Design the sliding jaw that carries one finger of a small air gripper; 3,000 a year, any one fitting any body. Datum: gripper centre at the finger face, z toward the robot, jaw shut.

Guide: anodised channel 8.2 wide, ceiling z 10.3, from z 0.9 up; three grooves a side at z 3.3, 6.1 and 8.9, each 1.9 deep, 1.9 high at the mouth, 15° flanks. It ends at x 25.

Drive: a steel T, 6.2 wide, on a 3 mm web, z 7.4 to 10.1. Its 1.66 wing starts 2.52 outside a plane through x 3.2, z 10.1, which leans outward 25° from upright and bounds its core, also 6.2 wide, below a 6.05 rod. It drops 5.36 to move the jaw out 2.5.

A fixed plate reaches x 6.8 and z 1.81.

Finger: two M2.5 screws at x 10.6 and 19.9, with 4 mm sleeves 2 deep. Load: 250 N along x, 60 mm below the face. Greased.

Any jaw must fit any body, so nothing may distort after the ribs are cut. I use 42CrMo4 bar that is already tempered, broach the ribs to size, cut the T-slot in an angled fixture, grind the finger face and blacken the part.

The ribs run the jaw's full 23.25 mm, because length resists tilt best. All flanks have 0.03 play, so the three pairs share the load. Shallow scoops across their crests hold grease, and 0.6 chamfers lead them into the guide.

The T-slot is 6.4 wide with a 3.4 neck, so its lips overlap the wing by 1.4 a side. Shut, that is 8.3 mm² over 2.98 mm of wing; open, the slot's chamfered mouth leaves 6.7, and 250 N / cos 25° gives 41 MPa.

Inside x 7.1 the underside steps up to z 2, clearing the fixed plate by 0.19. Outside it, a flat 15.8 x 7.4 inside 0.3 chamfers takes the finger, with 4 mm of thread below each sleeve seat.

CAD program (CadQuery, mm):

```python
"""Base jaw."""

from math import cos, radians, sin, tan
import cadquery as cq

M2_5 = 2.5
PITCH = {M2_5: 0.45}
DRILL_POINT = 140
LEAD_IN = 0.3
CHANNEL_WIDTH, CHANNEL_FLOOR = 8.2, 10.3
TEETH, TOOTH_Z, TOOTH_PITCH = 3, 3.3, 2.8
TOOTH_ROOT, TOOTH_DEPTH, FLANK_ANGLE = 1.9, 1.9, 15
TOOTH_LEVELS = [TOOTH_Z + k * TOOTH_PITCH for k in range(TEETH)]
FLANK_PLAY, SIDE_PLAY, FLOOR_PLAY = 0.03, 0.1, 0.1  # alike on all twelve flanks, so that the ribs share the load; the anodising takes 0.012
WEDGE_ANGLE = 25  # flanks to the piston's axis
SLOPE = tan(radians(WEDGE_ANGLE))
HEAD_TOP = 10.1
HEAD_WIDTH = 6.2
WEB_WIDTH = 3
CORE_X, HOOK_GAP, WING_T = 3.2, 2.5, 1.7  # core at the head's top, then groove and wing across the flank
LIP_PLAY = 0.2
HEAD_PLAY = 0.1
FLANK_OUT = (cos(radians(WEDGE_ANGLE)), 0, -sin(radians(WEDGE_ANGLE)))
FLANK_UP = (sin(radians(WEDGE_ANGLE)), 0, cos(radians(WEDGE_ANGLE)))
FLANK = cq.Plane((CORE_X, 0, HEAD_TOP), xDir=FLANK_OUT, normal=FLANK_UP)  # section across the right-hand T
JAW_STEP_X, JAW_END_X = 7.1, 23.5
JAW_NOSE_X, JAW_STEP_Z = 0.25, 2
JAW_WIDTH, JAW_TOP = CHANNEL_WIDTH - 2 * SIDE_PLAY, CHANNEL_FLOOR - FLOOR_PLAY
RIB_TIP = CHANNEL_WIDTH / 2 + TOOTH_DEPTH - SIDE_PLAY
JAW_EDGE = 0.3
SLEEVE_D, SLEEVE_DEPTH = 4, 2  # seats 4 H7
FINGER_X, FINGER_PITCH = 10.6, 9.3
FINGER_HOLES = [(FINGER_X, 0), (FINGER_X + FINGER_PITCH, 0)]
FINGER_TAP, FINGER_DRILL = 6, 7
GREASE_XS, GREASE_D, GREASE_DEPTH = (6, 12, 18), 4.76, 0.25  # scoops across the ribs' crests
RIB_LEAD = 0.6  # chamfer at the nose that leads the ribs in


def point_length(d):
    """Height of a drill's cone."""
    return d / 2 / tan(radians(DRILL_POINT / 2))


def tap_drill(d):
    return round(d - PITCH[d], 2)


def tooth_half(y, play=0.0):
    """Half the height of a guide groove, or with play of a rib, at y from the middle."""
    return TOOTH_ROOT / 2 - (y - CHANNEL_WIDTH / 2) * tan(radians(FLANK_ANGLE)) - play / cos(radians(FLANK_ANGLE))


def guide_outline(root, tip, low, high, play=0.0):
    """Corners (y, z) of the toothed section."""
    side = [(root, low)]
    for z in TOOTH_LEVELS:
        for y, way in ((root, -1), (tip, -1), (tip, 1), (root, 1)):
            side.append((y, z + way * tooth_half(y, play)))
    side.append((root, high))
    return side + [(-y, z) for y, z in reversed(side)]


def flank_x(across, z):
    """Where a face of the wedge gear, so far out from the core's flank, crosses the height z."""
    return CORE_X + across / cos(radians(WEDGE_ANGLE)) - (HEAD_TOP - z) * SLOPE


def slot_mouth(grow):
    """Where the T-slot opens in the jaw's step, larger by grow on every side: middle, length and width."""
    hook, floor = flank_x(HOOK_GAP, JAW_STEP_Z), flank_x(HOOK_GAP + WING_T, JAW_STEP_Z)
    return (hook + floor) / 2, floor - hook + 2 * grow, HEAD_WIDTH + 2 * (HEAD_PLAY + grow)


jaw = (
    cq.Workplane("YZ")
    .workplane(offset=JAW_NOSE_X)
    .polyline(guide_outline(JAW_WIDTH / 2, RIB_TIP, 0, JAW_TOP, FLANK_PLAY))
    .close()
    .extrude(JAW_END_X - JAW_NOSE_X)
)

# Step that runs over the centre plate
jaw = jaw.cut(cq.Workplane("XY").box(2 * JAW_STEP_X, 2 * RIB_TIP, 2 * JAW_STEP_Z))

# Edges and corners of the finger face
jaw = jaw.faces("<Z").edges().chamfer(JAW_EDGE)
corners = (
    cq.Workplane("XY")
    .pushPoints([(x, j * JAW_WIDTH / 2) for x in (JAW_STEP_X, JAW_END_X) for j in (-1, 1)])
    .polygon(4, 2 * JAW_EDGE)
    .extrude(JAW_STEP_Z)
)
jaw = jaw.cut(corners)

# Slanted T-slot: room for the wedge's core, its web and its wing; the floor is relieved in the middle
for start, end, width in (
    (LIP_PLAY - 2 * CORE_X, LIP_PLAY, HEAD_WIDTH + 2 * HEAD_PLAY),
    (0, HOOK_GAP + WING_T + HEAD_PLAY, WEB_WIDTH + 2 * LIP_PLAY),
    (HOOK_GAP, HOOK_GAP + WING_T, HEAD_WIDTH + 2 * HEAD_PLAY),
):
    jaw = jaw.cut(
        cq.Workplane(FLANK)
        .center((start + end) / 2, 0)
        .rect(end - start, width)
        .extrude(2 * JAW_TOP, both=True)
    )

# Lead-in for the wing, all round the slot's mouth
x, length, width = slot_mouth(LEAD_IN)
mouth = cq.Sketch().rect(length, width).vertices().fillet(2 * LEAD_IN + HEAD_PLAY).reset()
jaw = jaw.cut(
    cq.Workplane("XY", origin=(x, 0, JAW_STEP_Z)).placeSketch(mouth).extrude(2 * LEAD_IN, taper=45)
)

# Finger holes
drill = tap_drill(M2_5)
finger_hole = (
    cq.Workplane("XZ")
    .polyline([
        (0, 0),
        (SLEEVE_D / 2 + JAW_EDGE, 0),
        (SLEEVE_D / 2, JAW_EDGE),
        (SLEEVE_D / 2, SLEEVE_DEPTH),
        (M2_5 / 2, SLEEVE_DEPTH),
        (M2_5 / 2, FINGER_TAP),
        (drill / 2, FINGER_TAP),
        (drill / 2, FINGER_DRILL),
        (0, FINGER_DRILL + point_length(drill)),
    ])
    .close()
    .revolve(360, (0, 0), (0, 1))
)
for x, y in FINGER_HOLES:
    jaw = jaw.cut(finger_hole.translate((x, y, 0)))

# Grease pockets, and the ribs' lead-in
pockets = (
    cq.Workplane("XY")
    .pushPoints([(x, j * (RIB_TIP - GREASE_DEPTH + GREASE_D / 2)) for x in GREASE_XS for j in (-1, 1)])
    .circle(GREASE_D / 2)
    .extrude(JAW_TOP)
)
rib_lead = (
    cq.Workplane("XY")
    .pushPoints([(JAW_NOSE_X, -RIB_TIP), (JAW_NOSE_X, RIB_TIP)])
    .polygon(4, 2 * RIB_LEAD)
    .extrude(JAW_TOP)
)
jaw = jaw.cut(pockets).cut(rib_lead)

result = jaw
```
